Design the piece that holds a mobile robot's charging contacts at its back, 1,500 a year. Measured from the floor and the robot's centre line, it hangs under a 5 mm steel plate, whose underside is at 100 mm and which has countersunk holes for M4 × 16 screws at ±45 mm, 248 mm behind the wheels' axle. Two metal strips, 100 × 10 × 3 mm, lie on its rear face with their middles at 51 and 65 mm, each drilled for M3 at ±35 mm. Two infrared receivers in 6 mm sleeves, 20 mm long, look backward at ±57 mm and 58 mm height. The strips carry 29 V and 6 A, the dock may push on them with 60 N, and the floor around is mopped.

The strips need an insulator between them that wet mopping doesn't swell and that takes a thread. Acetal does all three. A solid block this thick would sink if it were moulded, so I saw it from 60 × 20 mm flat bar, 136 mm long, and drill it in a jig.

The 20 mm thickness equals the receivers' sleeves, which are pressed into reamed 6 mm holes, and it gives the block a broad seat under the plate. A push of 60 N on the lower strip, 49 mm down, tips it with 2.9 N m. The M4 screws stand 10 mm from the edge it tips over, so each holds about 150 N, in some 11 mm of thread.

The strips' M3 screws pass right through 3.4 mm holes to nuts behind, so the contacts don't depend on plastic threads. The block ends at 40 mm above the floor, 6 mm below the lower strip.

The part in OpenSCAD (millimetres):

```openscad
// Charge block, drawn in its place on the robot: x = 0 is the wheels' axle, y = 0 the centre line and z = 0 the floor. The front is +X.

$fn = 96;
eps = 0.01;

CHASSIS_Z = 100;
CHARGE_X = -258;
CHARGE_T = 20;
CHARGE_W = 136;
CHARGE_Z = 40;
CHARGE_SCREWS = [for (y = [45, -45]) [CHARGE_X + CHARGE_T / 2, y]];
CONTACT_Z = [51, 65];
CONTACT_PITCH = 70;
BEACON_Y = 57;
BEACON_Z = 58;
BEACON_D = 6;
CLEAR_3 = 3.4;

CLAMP_TAP = 14;
CONTACT_SCREWS = [for (z = CONTACT_Z, s = [1, -1]) [s * CONTACT_PITCH / 2, z]];
BEACONS = [for (s = [1, -1]) [s * BEACON_Y, BEACON_Z]];

// Holes through the block from front to back, at [y, z] points.
module drill(points, d) {
    translate([CHARGE_X - eps, 0, 0])
        rotate([90, 0, 90])
            for (p = points)
                translate(p)
                    cylinder(d = d, h = CHARGE_T + 2 * eps);
}

// Upright holes, down from the top of the block.
module pins(points, depth, d) {
    for (p = points)
        translate([p[0], p[1], CHASSIS_Z - depth])
            cylinder(d = d, h = depth + eps);
}

difference() {
    translate([CHARGE_X, -CHARGE_W / 2, CHARGE_Z])
        cube([CHARGE_T, CHARGE_W, CHASSIS_Z - CHARGE_Z]);
    drill(CONTACT_SCREWS, CLEAR_3);
    drill(BEACONS, BEACON_D);
    pins(CHARGE_SCREWS, CLAMP_TAP, 4);
    pins(CHARGE_SCREWS, CLAMP_TAP + 3, 3.3);
}
```
